A truck's load wheel runs on two sealed ball bearings, 50 x 90 x 20, on a fixed axle. Something must keep their inner rings apart, so that the axle screw can be tightened fully without loading the balls sideways.

- Axle: 50 mm diameter.
- Inner rings: 50 bore, 60 outside.
- Shoulders in the hub hold the outer rings 40.0 apart. The hub's bore between them is 82.
- One M12 screw and a washer clamp the whole stack, with up to 45 kN.
- The part stands still while the hub turns round it. Damp floors, some water past the seals.
- 600 a year, two per truck.

The length is the function: 40, equal to the distance between the hub's shoulders. Any shorter and the clamp force would pass through the balls.

It is a sleeve turned from S355 tube, since both end faces must be square and true to length. The bore is 50.4, which slides over the 50 axle. The outside is 57, smaller than the 60 of the inner rings, so it cannot touch seals or outer rings, and it leaves 12.5 all round to the turning hub.

The outer edges have 0.5 chamfers. The end faces are then 50.4 to 56 across, but the inner rings have rounded corners at their bore, up to 2 wide. Contact may so be only 54 to 56 across, or 173 mm², and 45 kN gives 260 MPa, still below the yield of 355. Zinc plating keeps damp from rusting it to the axle.

CAD program (CadQuery, mm):

```python
"""Bearing spacer."""

import cadquery as cq

# A profile of (radius, height) revolved about an axis.
result = (
    cq.Workplane("XZ")
    .polyline([(25.2, 0), (28, 0), (28.5, 0.5), (28.5, 39.5), (28, 40), (25.2, 40)])
    .close()
    .revolve(360, (0, 0, 0), (0, 1, 0))
)
```
